Inside a flashlight's aluminium housing, a round driver board has to be held down and earthed. Measure rearwards from the bare ledge that it lies on. The ledge has a 13.5 mm opening and stands in a 15.0 mm bore, which ends at a step 4.7 mm up, with a 0.2 mm lead-in. The board is 14.8 mm across, 1.0 mm thick, with a bare copper rim and two flats 12.6 mm apart. This part must press that rim onto the ledge, so that up to 3 A passes into the housing, and keep the middle 13 mm free for components. An insulating film is stuck across its rear end and the step together, so those two should be level. The light gets dropped from 1 m. We build 30,000 a year, by hand, and would rather not solder inside the bore.

A plain ring pressed into the bore does the clamping and the earthing in one stroke, with no solder down a deep hole. I turn it from C360 brass tube and tin it, so the contact with the board's copper stays good.

Its length is 4.7 − 1.0 = 3.7 mm, which brings the rear end level with the step for the film. The outside is 15.06 mm in the 15.0 mm bore. That interference is twice the scatter expected at this diameter, so a small ring in a large bore still grips.

The front 0.4 mm tapers to 14.8 mm. It guides the ring in, and it leaves the end face no wider than the board. The bore is 13.2 mm, so along the board's two round sides the ring bears on a band 0.8 mm wide, and it stays clear of the components.

The model, in OpenSCAD:

```openscad
// Earth ring. Pressed in after the driver, it clamps the board's bare rim on the ledge.
//
// z = 0 is the ring's front end, on the board, 1 mm behind the ledge; z runs rearwards.
// DRIVER_Z (the ledge) and CELL_BORE_Z (the step) are measured from the flashlight's front face.

$fn = 96;

EDGE = 0.2;
EARTH_PRESS = 0.06;
DRIVER_BORE = 15;
DRIVER_Z = 12.5;
CELL_BORE_Z = 17.2;
DRIVER_T = 1;
EARTH_RING_BORE = 13.2;
DRIVER_BACK_Z = DRIVER_Z + DRIVER_T;
EARTH_RING_L = CELL_BORE_Z - DRIVER_BACK_Z;
EARTH_RING_OUTSIDE = [
    [DRIVER_BORE - EDGE, 0],
    [DRIVER_BORE + EARTH_PRESS, 2 * EDGE],
    [DRIVER_BORE + EARTH_PRESS, EARTH_RING_L]
];

// Closes an outline of [diameter, z] points along the bore.
function to_bore(outline, bore) = [
    [bore / 2, outline[0][1]],
    for (p = outline) [p[0] / 2, p[1]],
    [bore / 2, outline[len(outline) - 1][1]]
];

module ring() {
    rotate_extrude()
        polygon(to_bore(EARTH_RING_OUTSIDE, EARTH_RING_BORE));
}

ring();
```
